- Objective lens for the middle power of a toy microscope: it throws an image of the specimen, enlarged about 12 times, up the tube.
- Datum: the seat in its barrel, on the optical axis.
- Specimen: 7.8 below the seat. Image: 97.4 above it.
- Barrel: bore 5.0 across at the seat, with a 3.2 opening below it through a lip 0.6 thick. Nothing may stand out below the lip.
- From above, a soft ring with a 3 mm mouth presses on the lens's edge; a 1.5 mm stop in the ring limits the light.
- Whatever a trimmed gate leaves, up to 0.5, must not touch the bore.
- Assemblers may drop it in either way up.
- 100,000 a year.

Object and image distances of about 8.1 and 96.5 mm from the lens's principal planes ask for a focal length of 7.5 mm. I mould it in acrylic, with an index of 1.491, as a biconvex lens of 7.1 mm radius on both faces. Equal faces mean that it cannot go in the wrong way up.

The curved zone is 3 mm across and rises only 0.16 mm, so it stays inside the 0.6 mm lip. Round it runs a flat flange, 4.9 mm across and 1.2 mm thick. This seats the lens square, centres it with 0.1 mm of play, and gives the ring a surface to press on away from the optical faces.

A flat 0.7 mm deep on the flange's rim takes the gate, which I keep to 1.5 mm wide. A flat 0.5 mm deep would leave 0.55 mm to the bore, but only at its middle and with the lens centred. The play would let the lens shift 0.06 mm that way, which would leave 0.49 mm, and at the gate's corners the round bore would leave only 0.37 mm. Remains of 0.5 mm could thus touch the bore, by up to 0.13 mm. The deeper flat leaves 0.57 mm at the corners, even with the lens shifted, and still clears the curved zone by 0.25 mm. The model below doesn't show the gate or its width.

CAD program (CadQuery, mm):

```python
"""Middle lens."""

from math import asin, cos, sin, sqrt
import cadquery as cq

SEAT = 0.1
FLAT_DEPTH = 0.7  # for a gate 1.5 wide that stands up to 0.5 proud once trimmed
LENS_R = {"high": 3.5, "middle": 7.1, "low": 16}
LENS_SEAT_D = 5
LENS_EDGE = 1.2
LENS_ZONE = 3


def gate_flat(piece, d):
    """A flat on the right of a round piece, which keeps its trimmed gate clear of the bore that it sits in."""
    return piece.cut(
        cq.Workplane("XY", origin=(d / 2 - FLAT_DEPTH, 0, 0)).box(d, 2 * d, 2 * d, centered=(False, True, True))
    )


def lens(d, zone, radius, both):
    """A flat flange with a spherical face on top, or on both sides."""
    centre = LENS_EDGE - sqrt(radius**2 - zone**2 / 4)
    half = asin(zone / 2 / radius) / 2
    cap = (
        cq.Workplane("XZ")
        .moveTo(0, LENS_EDGE)
        .lineTo(zone / 2, LENS_EDGE)
        .threePointArc((radius * sin(half), centre + radius * cos(half)), (0, centre + radius))
        .close()
        .revolve(360, (0, 0, 0), (0, 1, 0))
    )
    piece = cq.Workplane("XY").circle(d / 2).extrude(LENS_EDGE).union(cap)
    if both:
        piece = piece.union(cap.mirror("XY", (0, 0, LENS_EDGE / 2)))
    return gate_flat(piece, d)


power = "middle"

result = lens(LENS_SEAT_D - SEAT, LENS_ZONE, LENS_R[power], True)
```
